Two leads, each 6 mm thick, leave a servo motor side by side through its plastic cover. Each needs a seal to IP65 against water jets and oil mist. A separate ferrule takes any pull on the lead, so the seal only has to seal.

Take the cover's flat outer face as zero. The lead comes through a 6.4 mm hole in it. A clamp is screwed down flat on that face and has a pocket over each lead. The pocket is 8.3 mm across as far as 3.5 mm, widening very slightly toward the cover. It then narrows to 7 mm at 4.9 mm and to 6.5 mm at about 7.5 mm, where the lead comes out. The seal is threaded onto the lead before the plug is fitted. 40,000 a year.

The clamp's cone can do the sealing if the rubber is longer than its pocket. The grommet is 5.8 mm long, and the pocket is down to the nose's 7 mm at 4.9. Screwing the clamp down therefore presses the grommet by 0.9 mm, against the cover at its foot and inward onto the lead.

The bore is 5.7 mm, so it already grips the 6 mm sheath by 0.3 mm before the clamp closes. The outside is 7.6 mm; stretched over the lead it grows to about 7.8 mm and enters the 8.3 mm pocket freely. The nose tapers to 7 mm over 0.65 mm, the same slope as the pocket's first cone, so that they meet over a surface and not on an edge.

The outside is slimmer than the pocket because rubber can change its shape but hardly its volume. Round the lead, the pocket has room for 118 mm³ as far as 4.9 mm and for 138 mm³ right out to the outlet. At the pocket's own 8.3 mm, a grommet of this length would hold 155 mm³, and the clamp couldn't be screwed down flat. At 7.6 mm, with a straight part of 5.15 mm, it holds 113 mm³ and has room to spread.

Nitrile stands the oil mist. The shape has no undercut and its widest face is at the foot, so a simple compression mould parts there, with a pin for the bore.

CAD program (CadQuery, mm):

```python
"""Cable grommet."""

import cadquery as cq

GROMMET_D, GROMMET_BORE, GROMMET_NOSE_D, GROMMET_BODY, GROMMET_CONE, GROMMET_SQUEEZE = 8.3, 5.7, 7, 3.5, 1.4, 0.9
GROMMET_OD = 7.6  # slimmer than its pocket, GROMMET_D, so that the squeezed rubber has room to spread

cone = GROMMET_CONE * (GROMMET_OD - GROMMET_NOSE_D) / (GROMMET_D - GROMMET_NOSE_D)  # at the slope of the pocket's cone
body = GROMMET_BODY + GROMMET_CONE + GROMMET_SQUEEZE - cone
grommet = (
    cq.Workplane("XZ")
    .polyline([(GROMMET_BORE / 2, 0), (GROMMET_OD / 2, 0), (GROMMET_OD / 2, body), (GROMMET_NOSE_D / 2, body + cone),
               (GROMMET_BORE / 2, body + cone)])
    .close()
    .revolve(360, (0, 0, 0), (0, 1, 0))
)

result = grommet
```
